On the end of a winch's crank shaft, a brake nut must be stopped after it has been backed off 45 degrees. I need the piece that stops it.

Look at the shaft's end, angles anticlockwise. The end is 13 mm in diameter and 2.8 mm long, with a step behind it (the datum) and an M6 tapped hole. It has one flat 4.5 mm from the axis at 90 degrees and another 5.5 mm away at 270.

The nut carries a dog outside radius 10. Clamped, the dog covers 270 to 315 degrees and stands 1 mm past the datum. Backing off turns it anticlockwise and lifts it 0.75 mm in 45 degrees. The nut's thread has three starts. On a wrong one the clamped dog sits 120 or 240 degrees further round, and your piece must then refuse to seat. The crank's socket, a hexagon 27.2 mm across flats inside, slides over the nut and your piece, and turns with the nut.

Unwinding slack rope takes about 5 N m; a jammed rope can bring 33. Outdoors, 20,000 a year.

The dog has to be met sideways at 0 degrees, so the washer has a half-round tab of radius 13 from 0 to 180 degrees. Elsewhere its radius is 9.7 and the dog passes. On the wrong starts the dog stands at 30 to 75 or 150 to 195 degrees. Both places reach under the tab, so the washer can't go down.

The hole copies the shaft's two unequal flats with 0.15 mm of play. Half a turn out, it won't go on. The outline is symmetrical, so either face may be up.

At 3 mm thick it stands 0.2 mm proud of the shaft's end, so a flanged M6 screw clamps the washer itself.

It is blanked from 16MnCr5 and case-hardened for the edge that the dog strikes. At 5 N m the shaft's flats see about 170 MPa. The full 33 N m would bring over 1,100 MPa there and mark the shaft, so the stop isn't meant for freeing a jammed rope.

The part in CadQuery (millimetres):

```python
"""Stop washer."""

import cadquery as cq

SLIP = 0.15
DOG_R = 10
STOP_R = 13
STOP_T = 3
END_D, END_FLATS, END_OFFSET = 13, 10, 0.5  # a wide flat, on the tab's side, and a narrow one key the stop washer one way round


def flatted(diameter, across, shift=0):
    flats = cq.Workplane("XY").center(0, -shift).rect(2 * diameter, across).extrude(STOP_T)
    return cq.Workplane("XY").circle(diameter / 2).extrude(STOP_T).intersect(flats)


def stop_body():
    r = DOG_R - 0.3
    return (
        cq.Workplane("XY")
        .moveTo(STOP_R, 0)
        .threePointArc((0, STOP_R), (-STOP_R, 0))
        .lineTo(-r, 0)
        .threePointArc((0, -r), (r, 0))
        .close()
        .extrude(STOP_T)
        .edges("|Z")
        .fillet(0.6)
    )


def stop_hole():
    return flatted(END_D + SLIP, END_FLATS + SLIP, END_OFFSET)


result = stop_body().cut(stop_hole())
```
